- Last gear and output shaft of a waterproof servo, in one axis.
- Datum: the wheel's underside, z up.
- Driven at 3.2 : 1 by 10 teeth, module 0.5, shift +0.7, outside 6.57 mm, centres 10.75 mm, z 0 to 5.4.
- On that same axis a 14.64 mm wheel passes at z 5.4 to 8.4, and a 15.12 mm wheel at z -2.9 to -2.1, 3.19 mm from this part's axis.
- Bearings: 5 x 13 x 4 at z -7.2 to -3.2; 6 x 13 x 3.5 at z 8.75 to 12.25.
- Shaft seal on 6 mm at z 12.4 to 13.4.
- Horn: 25-tooth spline, 5.9 mm, z 14.55 to 18.55, M3 screw.
- Sensor: 3 mm D shaft from below, flat 0.9 mm off axis, tip at z = -4.5; it must bear no thrust. Its end is slit, with beads over the last 0.8 mm that stand out 0.07 mm at flat and back and spring against the socket to take up the play.
- Chamber: 17.3 mm across.
- 4.4 N m at stall, plus 176 N sideways on the spline. The spline gets wet.
- 60,000 a year.

The spline stands in the wet and the teeth carry 585 N, so the steel must resist both rust and wear: stainless 420, hardened. Moulding the metal forms the spline and the D-shaped socket, which are slow to cut. The teeth are hobbed afterwards and the journals ground.

The wheel has 32 teeth, 5 mm wide and 16.8 mm outside, 0.25 mm clear of the chamber. The neighbouring wheel above comes within 3.43 mm of the axis, so the collar above the teeth is only 6.5 mm across. The one below comes within 3.19 mm, so the neck is only 6 mm across, 0.19 mm clear of it. The neck stands on the lower bearing's inner ring and takes any push on the horn. The wheel is cored from below by 2.6 mm.

The M3 hole is blind, so no water passes. At the spline's 5.2 mm root, round that hole, stall gives about 180 MPa of shear. The grooves keep full depth for 3.8 mm, then fade out on a cone that leads the seal onto its journal. The socket is 0.6 mm deeper than the sensor's shaft reaches.

The part in CadQuery (millimetres):

```python
"""Output gear."""

from math import acos, cos, pi, radians, sin, sqrt, tan
import cadquery as cq

ROOM_Z = 35.2
WEB_T = 1.2
DECK_Z = 21.6


class Teeth:
    """Involute teeth; tip is the outside diameter."""

    def __init__(self, count, module, shift, tip, backlash=0):
        self.count = count
        self.module = module
        self.shift = shift
        self.tip = tip
        self.backlash = backlash

    @property
    def root(self):
        return self.module * (self.count - 2.5 + 2 * self.shift)


class Bush:
    """A brass bush for a gear pin; knurl is the diameter over its crests, seat the bore that grips it."""

    def __init__(self, bore, seat, knurl, length):
        self.bore = bore
        self.seat = seat
        self.knurl = knurl
        self.length = length


PRESSURE_ANGLE = 20
LAST_BACKLASH = 0.03
OUTPUT_WHEEL = Teeth(32, 0.5, -0.16, 16.8, LAST_BACKLASH)
FIRST_FACE = 0.8
SECOND_FACE = 1.2
OUTPUT_FACE = 5
DECK_BUSH = Bush(2.51, 6.8, 6.86, 1.9)
FLOAT = 0.05
GEAR_GAP, BUSH_PROUD = 0.45, 0.25  # teeth that pass over each other stay 0.2 apart with all end play taken up
LEAD_IN = 0.3
SPLINE_TEETH, SPLINE_D, SPLINE_ROOT, SPLINE_LAND = 25, 5.9, 5.2, 0.26  # 25T servo horn spline
SPLINE_TOP = 45
SPLINE_CHAMFER = 0.25
RUN_OUT_Z, RUN_OUT_ANGLE = 40.1, 20  # the grooves fade out on a cone, which leads the shaft ring onto the journal
HORN_THREAD, HORN_THREAD_L, HORN_HOLE_L = 3, 6, 8  # M3 horn screw; blind, so no water passes
HORN_COUNTERSINK = 3.6
COLLAR_D, COLLAR_R, JOURNAL_PLAY = 6.5, 0.5, 0.005
NECK_D, HOLLOW_D, HOLLOW_H = 6, 11.6, 2.6  # the neck stands on the lower bearing; the wheel is cored from below
KEY_DEPTH, KEY_PLAY = 3.2, 0.05  # the potentiometer's D shaft slides in this socket, 0.6 short of its floor, so it takes no thrust


class Bearing:
    """Miniature ball bearing; land is the width of each ring's face, seat the bore that grips it."""

    def __init__(self, bore, outside, width, land, seat):
        self.bore = bore
        self.outside = outside
        self.width = width
        self.land = land
        self.seat = seat


UPPER, LOWER = Bearing(6, 13, 3.5, 0.8, 12.97), Bearing(5, 13, 4, 0.9, 12.96)  # open 686 (ISO 618/6) and 695
FIRST_Z = DECK_Z + DECK_BUSH.length + FLOAT
SECOND_Z = FIRST_Z + FIRST_FACE + GEAR_GAP
OUTPUT_Z = SECOND_Z + SECOND_FACE + GEAR_GAP
PAD_Z = DECK_Z + DECK_BUSH.length - BUSH_PROUD
LOWER_Z, UPPER_Z = PAD_Z - LOWER.width, ROOM_Z
JOURNAL_Z = LOWER_Z + 2 * FLOAT
POT_SHAFT_D = 3
POT_FLAT = 0.9


def level(z):
    return cq.Workplane("XY", origin=(0, 0, z))


def pot_key(z, grow=0):
    """Section of the potentiometer's D shaft, its flat toward +x."""
    radius, flat = POT_SHAFT_D / 2 + grow, POT_FLAT + grow
    half = sqrt(radius**2 - flat**2)
    return level(z).moveTo(flat, half).threePointArc((-radius, 0), (flat, -half)).close()


def flank(teeth):
    """Radius and half angle of a tooth, from the foot of its involute to the tip diameter."""
    pitch, pressure = teeth.module * teeth.count / 2, radians(PRESSURE_ANGLE)
    base = pitch * cos(pressure)
    half = (teeth.module * (pi / 2 + 2 * teeth.shift * tan(pressure)) - teeth.backlash) / (2 * pitch)
    foot = max(base, teeth.root / 2)
    radii = [foot + (teeth.tip / 2 - foot) * (k / 5) ** 1.5 for k in range(6)]
    return [(r, half + tan(pressure) - pressure - tan(acos(base / r)) + acos(base / r)) for r in radii]


def gear_outline(teeth):
    """A toothed outline with one tooth on +x."""
    side, root, step = flank(teeth), teeth.root / 2, 2 * pi / teeth.count
    foot, top = side[0], side[-1]
    outline = cq.Workplane("XY").moveTo(root * cos(foot[1]), -root * sin(foot[1]))
    for k in range(teeth.count):
        def at(r, a):
            return r * cos(k * step + a), r * sin(k * step + a)

        outline = (
            outline.lineTo(*at(foot[0], -foot[1]))
            .spline([at(r, -a) for r, a in side[1:]], includeCurrent=True)
            .threePointArc(at(top[0], 0), at(*top))
            .spline([at(r, a) for r, a in side[-2::-1]], includeCurrent=True)
            .lineTo(*at(root, foot[1]))
            .threePointArc(at(root, step / 2), at(root, step - foot[1]))
        )
    return outline.close()


def spline_corners():
    """Straight-sided serrations with one tooth on +x."""
    step, land = 2 * pi / SPLINE_TEETH, SPLINE_LAND / SPLINE_D
    tooth = [(SPLINE_D / 2, -land), (SPLINE_D / 2, land), (SPLINE_ROOT / 2, step / 2 - land / 4), (SPLINE_ROOT / 2, step / 2 + land / 4)]
    return [(r * cos(k * step + a), r * sin(k * step + a)) for k in range(SPLINE_TEETH) for r, a in tooth]


def output_body(rim):
    """The output gear up to its spline, without teeth."""
    end, seat, collar, run_out = [z - OUTPUT_Z for z in (JOURNAL_Z, PAD_Z, UPPER_Z, RUN_OUT_Z)]
    lower, upper = [(size.bore - JOURNAL_PLAY) / 2 for size in (LOWER, UPPER)]
    slope, core = tan(radians(RUN_OUT_ANGLE)), SPLINE_ROOT / 2 - FLOAT
    section = [
        (0, end), (lower - LEAD_IN, end), (lower, end + LEAD_IN), (lower, seat), (NECK_D / 2, seat),
        (NECK_D / 2, HOLLOW_H), (HOLLOW_D / 2, HOLLOW_H), (HOLLOW_D / 2, 0), (rim, 0), (rim, OUTPUT_FACE),
        (COLLAR_D / 2, OUTPUT_FACE), (COLLAR_D / 2, collar), (upper, collar), (upper, run_out),
        (core, run_out + (upper - core) / slope), (0, run_out + (upper - core) / slope),
    ]
    inside = rim - WEB_T
    return (
        cq.Workplane("XZ")
        .polyline(section)
        .close()
        .revolve(360, (0, 0, 0), (0, 1, 0))
        .edges("%CIRCLE")
        .edges(cq.selectors.BoxSelector((-inside, -inside, FLOAT), (inside, inside, OUTPUT_FACE + FLOAT), boundingbox=True))
        .fillet(COLLAR_R)
        .cut(pot_key(end, KEY_PLAY / 2).extrude(KEY_DEPTH))
        .cut(pot_key(end, LEAD_IN).extrude(1.5 * LEAD_IN, taper=45))
    )


top, run_out, tip = SPLINE_TOP - OUTPUT_Z, RUN_OUT_Z - OUTPUT_Z, SPLINE_D / 2
teeth = gear_outline(OUTPUT_WHEEL).moveTo(0, 0).circle(HOLLOW_D / 2 + LEAD_IN).extrude(OUTPUT_FACE)
serrations = level(run_out).polyline(spline_corners()).close().extrude(top - run_out)
chamfer = (
    cq.Workplane("XZ")
    .polyline([(tip - SPLINE_CHAMFER, top), (tip + SPLINE_CHAMFER, top - 2 * SPLINE_CHAMFER), (tip + SPLINE_CHAMFER, top)])
    .close()
    .revolve(360, (0, 0, 0), (0, 1, 0))
)

result = (
    teeth.union(output_body(OUTPUT_WHEEL.root / 2 - FLOAT))
    .union(serrations)
    .cut(chamfer)
    .faces(">Z")
    .workplane(origin=(0, 0, top))
    .cskHole(HORN_THREAD, HORN_COUNTERSINK, 90, HORN_THREAD_L)
    .faces(">Z")
    .workplane(origin=(0, 0, top))
    .hole(HORN_THREAD - 0.5, HORN_HOLE_L)
)
```
